- Closes the outer end of a pool robot's brush and passes the drive to it.
- Datum: brush axis and the end face of the brush's core tube.
- Core: ABS, 50 mm outside, 45.6 mm bore that narrows by 0.7° a side. Two opposite notches, 4.2 mm wide and 5.2 mm deep.
- Mat on the core: 55 mm across, with soft fins out to a radius of 45.8 mm that end 0.2 mm inside the datum. It must not creep off.
- Drive gear: a hexagon, 11.8 mm across flats 3.2 mm outside the datum, tapering to 11.5 mm at its end 9 mm inside. A 3.5 mm tapping screw stands 10 mm further in and keeps the gear from sliding out.
- A fixed boss faces the disc 3.5 mm outside the datum.
- Torque: up to 1.1 N m.
- The core must fill with water and drain again.
- 60,000 a year.

The disc proper is 72 mm across, enough to cover the mat's end and the roots of its fins, and 3 mm thick, which leaves 0.5 mm to the fixed boss. Polypropylene takes up no water and shrugs off chlorine.

A hollow plug, 45.7 mm across and 12 mm long, presses into the core. The press only holds it there; two lugs, 4 mm wide, carry the torque into the notches.

The gear's hexagon sits in a socket 11.9 mm across flats and 12 mm deep. At 1.1 N m half of each flat bears, 41 mm² at a lever of 1.7 mm: 1,100 / (6 x 41 x 1.7) = 2.6 MPa, little enough for PP. Behind it a 7.6 mm post takes the screw's thread.

Six 7 mm holes between socket and plug let water in and out. Without them the core would trap air, which would take weight off the brush. It all draws along the axis, so the mould has no slides.

The part in CadQuery (millimetres):

```python
"""Outer disc. z runs along the brush's axis and points out of the core, whose end face, the datum, lies at z = 142 (CORE_OUT)."""

from math import cos, radians, tan
import cadquery as cq

DRAFT = 0.7
LEAD_IN = 0.5
PILOT = {2.2: 1.7, 2.9: 2.3, 3.5: 2.8, 4.2: 3.3}  # cored holes for ISO 7049 tapping screws
HEX = 12
HEX_IN = 133
CORE_R = 25
CORE_OUT = 142


def base(start, end):
    """The workplane at start that faces end, along z."""
    return cq.Workplane(cq.Plane((0, 0, start), (1, 0, 0), (0, 0, end - start)))


def peg(d, start, end, draft=DRAFT):
    """A drafted round that is d across at start and narrows toward end, along z."""
    return base(start, end).circle(d / 2).extrude(abs(end - start), taper=draft)


def rib(length, width, start, end, draft=DRAFT):
    """A drafted block, length along x and width along y at start, that narrows toward end."""
    return base(start, end).rect(length, width).extrude(abs(end - start), taper=draft)


def bore(d, mouth, end, draft=0):
    """A cored hole that is d across at its mouth, with a lead-in there."""
    depth, lead = abs(end - mouth), min(LEAD_IN, d / 7)
    way = (end - mouth) / depth
    return (
        cq.Workplane("XZ")
        .polyline([
            (0, mouth),
            (d / 2 + lead, mouth),
            (d / 2, mouth + way * lead),
            (d / 2 - depth * tan(radians(draft)), end),
            (0, end),
        ])
        .close()
        .revolve(360, (0, 0, 0), (0, 1, 0))
    )


def pilot(screw, mouth, end):
    """The cored hole of a tapping screw of that size."""
    return bore(PILOT[screw] + 0.1, mouth, end, 0.6)


def hexagon(flats, start, end, draft=DRAFT):
    return base(start, end).polygon(6, flats / cos(radians(30))).extrude(abs(end - start), taper=draft)


CORE_BORE, PLUG_L, FLOOD_D, FLOOD_R = 45.6, 12, 7, 16.5


def brush_disc(radius, face, way):
    """A disc with a plug for the core; its lugs carry the torque, and the fixed boss keeps it from working out. way points into the core."""
    # the core floods and drains through these
    floods = base(face, face - 3 * way).polarArray(FLOOD_R, 30, 360, 6).circle(FLOOD_D / 2).extrude(3)
    return (
        peg(2 * radius, face, face - 3 * way, draft=1)
        .union(peg(CORE_BORE + 0.1, face, face + PLUG_L * way))
        .union(rib(4, 2 * CORE_R - 0.6, face, face + 5 * way))
        .cut(peg(CORE_BORE - 4.6, face + PLUG_L * way, face))
        .cut(floods)
    )


disc = (
    brush_disc(36, CORE_OUT, -1)
    .union(hexagon(HEX + 4.6, CORE_OUT, HEX_IN - 2.5))
    .union(peg(7.6, HEX_IN - 2.5, HEX_IN - 13))
    .cut(hexagon(HEX - 0.1, CORE_OUT + 3.01, HEX_IN))
    .cut(pilot(3.5, HEX_IN, HEX_IN - 11))
)

result = disc
```
